- Carriage plate of a gantry: joins six guide blocks to a drive and to the bracket of an overhung vertical ram.
- Datum: plate middle, underside; y along travel, ram at x = 290, y = 150.
- Blocks: 60 mm wide, 97.4 mm long, at x = ±115, y = −295, −95, 245; four M8 on 40 × 40, 10 mm deep.
- Drive plate: 140 mm wide, at (6.2, −195), slides ±3 mm in x; clamp screws M8 at ±80, ±50 from there. Its 67.7 mm pinion passes down. Its backlash screw pushes against an 8 mm pin fixed in the carriage plate at (74.2, −195).
- Oiling pinion: 42.2 mm, at (18.9, −90), removable from above.
- Bracket: flat base over x > −65, y = −45 to 345.
- Switch flags hang outside the blocks at the +x edge.
- Also carried: an oil manifold at (131, −141), an oil tube's clip at (−35, −51), and a drag chain's end at the −x edge, y = 120 to 180.
- Loads: 2.5 kN at the ram; 11 kN shocks there and on the end faces.
- Buffer heads stand 2,230 mm apart; 1,500 mm must stay free.
- Keep it light. 100 a year.

Light and flat with many holes: milled 6061-T6 plate, 20 mm thick, anodised. It weighs under 12 kg.

- It is 690 mm long and covers the outermost blocks. The free travel is 2,230 − 690 = 1,540 mm.
- At 310 mm wide, its edge stands 10 mm outside the blocks, so flags can hang past them.
- A channel 140.2 mm wide and 3 mm deep guides the drive plate square to the rack while backlash is set. The 84 mm hole passes the pinion at either end of the slide.
- A 44 mm hole lets the oiling pinion out upwards.
- The bracket gets ten M10 threads through the full 20 mm, and two pressed dowels 340 mm apart to place it.
- Block screws are sunk 9 mm, so the bracket's base can lie over them.
- Threads in the long edges take the flags and a drag chain's end.

CAD program (FreeCAD, mm):

```python
"""Saddle."""

import math

import FreeCAD as App
import Part
from FreeCAD import Vector

PITCH = {4: 0.7, 5: 0.8, 6: 1, 8: 1.25, 10: 1.5, 12: 1.75, 16: 2}
TAP_DRILL = {4: 3.3, 5: 4.2, 6: 5, 8: 6.8, 10: 8.5, 12: 10.2, 16: 14}
CLEAR = {4: 4.5, 5: 5.5, 6: 6.6, 8: 9, 10: 11, 12: 13.5}
SINK = {4: 8, 5: 10, 6: 11, 8: 14, 10: 18}
BLIND = {4: 10, 5: 10, 6: 14, 8: 20}  # depth of a blind thread; its core hole goes at least three pitches further
EDGE = 1  # chamfer round the machined plates
BLOCK_HOLES = [(x, y) for x in (-20, 20) for y in (-20, 20)]
TOOTH_PITCH = 20 / 3
RACK_LINE = 22
PINION_TEETH = 30
PINION_R = PINION_TEETH * TOOTH_PITCH / (2 * math.pi)
FOAM_TEETH = 18
FOAM_AWAY = 105
FOAM_R = FOAM_TEETH * TOOTH_PITCH / (2 * math.pi)
LID_HOLE = 44
LID_SCREWS = [(-27.5, 0), (27.5, 0)]
BAND_SCREW = 10
ADJUST_W = 140
CHANNEL_DEEP = 3
CHANNEL_W = ADJUST_W + 0.2
ADJUST_SCREWS = [(x, y) for x in (-80, 80) for y in (-50, 50)]
PINION_HOLE = 84
DOWEL_PRESS = 7.98
DOWEL_L = 24
DOWEL_HOLE = DOWEL_L / 2 + 0.5  # depth at the full diameter
PUSH_PIN_X = 68
X_RAILS = (-115, 115)
X_RACK_BACK = 60
PLATE_T, SADDLE_W, SADDLE_L = 20, 310, 690
X_BLOCKS = [(x, y) for x in X_RAILS for y in (-295, -95, 245)]
TOW_THREADS = (120, 180)  # M6 in the saddle's -x edge, for the drag chain's moving end
X_DRIVE = (X_RACK_BACK - RACK_LINE - PINION_R, -195)
X_FOAM = (X_RACK_BACK - RACK_LINE - FOAM_R, X_DRIVE[1] + FOAM_AWAY)
X_FLAG_Y = (-260, 275)
X_FLAG_DROP = 31
X_FLAG_HOLES = [(40, -28), (40, 28)]
MANIFOLD_AT = (131, -141)
MANIFOLD_SCREWS = [(-17, -8), (-4, 7)]
RAM_X = 290
RAM_Y = 150
BASE_W = 390
BASE_SCREWS = [(x, y) for x in (-325, -215) for y in (-170, 170)] + [(x, y) for x in (-325, -215, -155) for y in (-45, 45)]
BASE_PINS = [(-270, -170), (-270, 170)]
CROSSING_Y = RAM_Y - BASE_W / 2 - 6  # the Z oil tube's run over the saddle
SADDLE_CLIPS = [(-35, CROSSING_Y)]
SADDLE_CLIP_SCREWS = [(x, y - BAND_SCREW) for x, y in SADDLE_CLIPS]
DOWN = Vector(0, 0, -1)
TO_RIGHT = Vector(1, 0, 0)
TO_LEFT = Vector(-1, 0, 0)
SADDLE_EDGE = [Vector(SADDLE_W / 2, flag + y, x - X_FLAG_DROP) for flag in X_FLAG_Y for x, y in X_FLAG_HOLES]
SADDLE_TOW = [Vector(-SADDLE_W / 2, y, PLATE_T / 2) for y in TOW_THREADS]


def at(points, z=0, about=(0, 0)):
    return [Vector(about[0] + x, about[1] + y, z) for x, y in points]


def drilled(part, places, d, depth=None, direction=DOWN):
    """Holes from the places along the direction; without a depth, right through the plate."""
    if depth is None:
        holes = [Part.makeCylinder(d / 2, PLATE_T + 2, Vector(p.x, p.y, -1)) for p in places]
    else:
        holes = [Part.makeCylinder(d / 2, depth, p, direction) for p in places]
    return part.cut(holes)


def tapped_blind(part, places, m, direction=DOWN):
    part = drilled(part, places, TAP_DRILL[m], BLIND[m] + 3 * PITCH[m], direction)
    return drilled(part, places, m, BLIND[m], direction)


def counterbored(part, places, m):
    part = drilled(part, places, CLEAR[m])
    return drilled(part, places, SINK[m], m + 1)


def rims(part):
    """The edges of a plate's two large faces."""
    return [e for e in part.Edges if abs(e.CenterOfMass.z - PLATE_T / 2) > PLATE_T / 4]


def drive_seat(part, width, drive, foam):
    """Channel, pinion hole and threads by which a plate carries a gearbox and its foam pinion."""
    corner = Vector(-width / 2, drive[1] - CHANNEL_W / 2, PLATE_T - CHANNEL_DEEP)
    part = part.cut(Part.makeBox(width, CHANNEL_W, CHANNEL_DEEP, corner))
    part = drilled(part, at([drive]), PINION_HOLE)
    part = drilled(part, at(ADJUST_SCREWS, about=drive), 8)
    part = drilled(part, at([foam]), LID_HOLE)
    return tapped_blind(part, at(LID_SCREWS, PLATE_T, foam), 5)


SADDLE_DOWELS = at(BASE_PINS, PLATE_T, (RAM_X, RAM_Y)) + at([(PUSH_PIN_X, 0)], PLATE_T - CHANNEL_DEEP, X_DRIVE)

saddle = Part.makeBox(SADDLE_W, SADDLE_L, PLATE_T, Vector(-SADDLE_W / 2, -SADDLE_L / 2, 0))
saddle = saddle.makeChamfer(EDGE, rims(saddle))
saddle = drive_seat(saddle, SADDLE_W, X_DRIVE, X_FOAM)
saddle = counterbored(saddle, [p for block in X_BLOCKS for p in at(BLOCK_HOLES, PLATE_T, block)], 8)
saddle = drilled(saddle, at(BASE_SCREWS, about=(RAM_X, RAM_Y)), 10)
saddle = drilled(saddle, SADDLE_DOWELS, DOWEL_PRESS, DOWEL_HOLE)
saddle = tapped_blind(saddle, at(MANIFOLD_SCREWS, PLATE_T - CHANNEL_DEEP, MANIFOLD_AT) + at(SADDLE_CLIP_SCREWS, PLATE_T), 4)
saddle = tapped_blind(saddle, SADDLE_EDGE, 5, TO_LEFT)
saddle = tapped_blind(saddle, SADDLE_TOW, 6, TO_RIGHT)

result = saddle.removeSplitter()
Part.show(result)
```
